Seven places on a robot arm need a point where a moving cable bundle, 15 to 30 mm thick, is held by a cable tie; that makes 2,800 pieces a year. Each place has two M5 threads 18 mm apart, for cap screws with heads 5 mm high, on a land at least 38 mm long and 27 mm wide that reaches 17 mm to one side of the threads' line. At six places the bundle runs roughly parallel to that line with its middle 28 mm above the land, and its flank rests 12 mm from the line, on that same side; at the seventh its middle lies 42 mm up and 24 mm from the line. It is tied 29 mm along from the threads' midpoint and jerks with up to 50 N in any direction, among weld spatter.

The tie needs something to go round, clear of the casting, and a stop at its free end. A single bend in 3 mm DC01 sheet gives both: a foot with the two holes, and an upright with a finger reaching sideways along the bundle.

The finger passes the foot's end by 26 mm, so a tie can be threaded round it at 29 mm. Its head stands out 3.5 mm on each edge and keeps the tie from slipping off. The upright is 34 mm high, which puts the 12 mm wide finger's middle at 28 mm. The thickest bundle then clears the screw heads by 5 mm.

At the finger's root, 50 N × 13 mm / (12 × 3² / 6) = 36 MPa, low for mild steel. The foot, 32 by 23 mm with the bend, fits the land. Laser cutting needs no tool, and edges are tumbled before powder coating so that they do not cut the sleeve.

The part in build123d (millimetres):

```python
"""Cable stay. Its foot lies on the land at z = 0, with the threads' midpoint at x = 0, y = 12; the tie goes round the finger at x = 29."""

import math
from collections import namedtuple
from build123d import *

X, Y, Z = Vector(1, 0, 0), Vector(0, 1, 0), Vector(0, 0, 1)
SIDES = (-1, 1)
CLEARANCE = {3: 3.4, 4: 4.5, 5: 5.5, 6: 6.6, 8: 9, 10: 11, 12: 13.5, 16: 18}
DRILL_POINT = 140
Holes = namedtuple("Holes", "kind out at d depth through sink pitch", defaults=(None, None))  # at: the mouths; sink: a counterbore's diameter and depth


def plane(at, out, along=None):
    return Plane(at, along or (Y if abs(out.X) > 0.9 else X), out)


def clear(out, at, size, depth, sink=None):
    return Holes("drill", out, [Vector(p) for p in at], CLEARANCE[size], depth, True, sink)


STAY_SHEET = 3
STAY_HALF = 16
STAY_FOOT = 20
STAY_HEIGHT = 34
STAY_FINGER = (42, 12)
TIE_HEAD = (5, 3.5)  # length, and how far it stands out each side
STAY_HOLES = [(-9, 12), (9, 12)]


def outline(points, radius=0):
    """A closed outline; a third number rounds that corner, radius all the others."""
    with BuildSketch() as sketch:
        corners = [p[:2] for p in points]
        turn = sum(a[0] * b[1] - a[1] * b[0] for a, b in zip(corners, corners[1:] + corners[:1]))
        Polygon(*(corners if turn > 0 else corners[::-1]), align=None)
        for p in points:
            if size := p[2] if len(p) > 2 else radius:
                fillet(sketch.vertices().sort_by_distance((*p[:2], 0))[0], size)
    return sketch.sketch


def prism(sketch, start, end, on=Plane.XY):
    with BuildPart() as part:
        extrude(on.offset(start) * sketch, end - start, dir=on.z_dir)
    return part.part


def across(sketch, y0, y1):
    """A sketch in x and z, extruded from y0 to y1."""
    return prism(sketch, -y0, -y1, Plane.XZ)


def turned(profile, on=Plane.XY):
    """A profile of radius and height, revolved about the plane's normal."""
    with BuildPart() as part:
        revolve(Plane.XZ * outline(profile), Axis.Z)
    return on * part.part


def pilot_depth(holes):
    """How deep the drill goes at its full diameter."""
    return holes.depth + (0 if holes.through else 2.5 * holes.pitch if holes.kind == "tap" else 1)


def pilot_size(holes):
    return round(holes.d - {"tap": holes.pitch, "ream": 0.2, "drill": 0}[holes.kind] + 0.01, 1)


def drill(*patterns):
    for holes in patterns:
        profile = [(0, 0), (holes.d / 2, 0)]
        if holes.sink:
            profile[1:] = [(holes.sink[0] / 2, 0), (holes.sink[0] / 2, -holes.sink[1]), (holes.d / 2, -holes.sink[1])]
        profile.append((holes.d / 2, -holes.depth))
        pilot, deep = pilot_size(holes) / 2, pilot_depth(holes)
        profile += [(0, -deep)] if holes.through else [(pilot, -holes.depth), (pilot, -deep), (0, -deep - pilot / math.tan(math.radians(DRILL_POINT / 2)))]
        tool = turned(profile)
        with Locations(*(plane(p, holes.out).location for p in holes.at)):
            add(tool, mode=Mode.SUBTRACT)


def stay_finger(middle):
    (reach, width), (length, rise) = STAY_FINGER, TIE_HEAD
    edge = [(STAY_HALF, width / 2, 0), (reach - length, width / 2, 0.5), (reach - length, width / 2 + rise, 1), (reach, width / 2 + rise, 3)]
    return outline([(x, middle + side * half, radius) for side in SIDES for x, half, radius in edge[::-side]])


with BuildPart() as stay:
    add(prism(outline([(STAY_FOOT, 0), (STAY_FOOT, STAY_SHEET), (0, STAY_SHEET, STAY_SHEET), (0, STAY_HEIGHT), (-STAY_SHEET, STAY_HEIGHT), (-STAY_SHEET, 0, 2 * STAY_SHEET)]), -STAY_HALF, STAY_HALF, Plane.YZ))
    add(across(stay_finger(STAY_HEIGHT - STAY_FINGER[1] / 2), -STAY_SHEET, 0))
    drill(clear(Z, [(x, y, STAY_SHEET) for x, y in STAY_HOLES], 5, STAY_SHEET))

result = stay.part
```
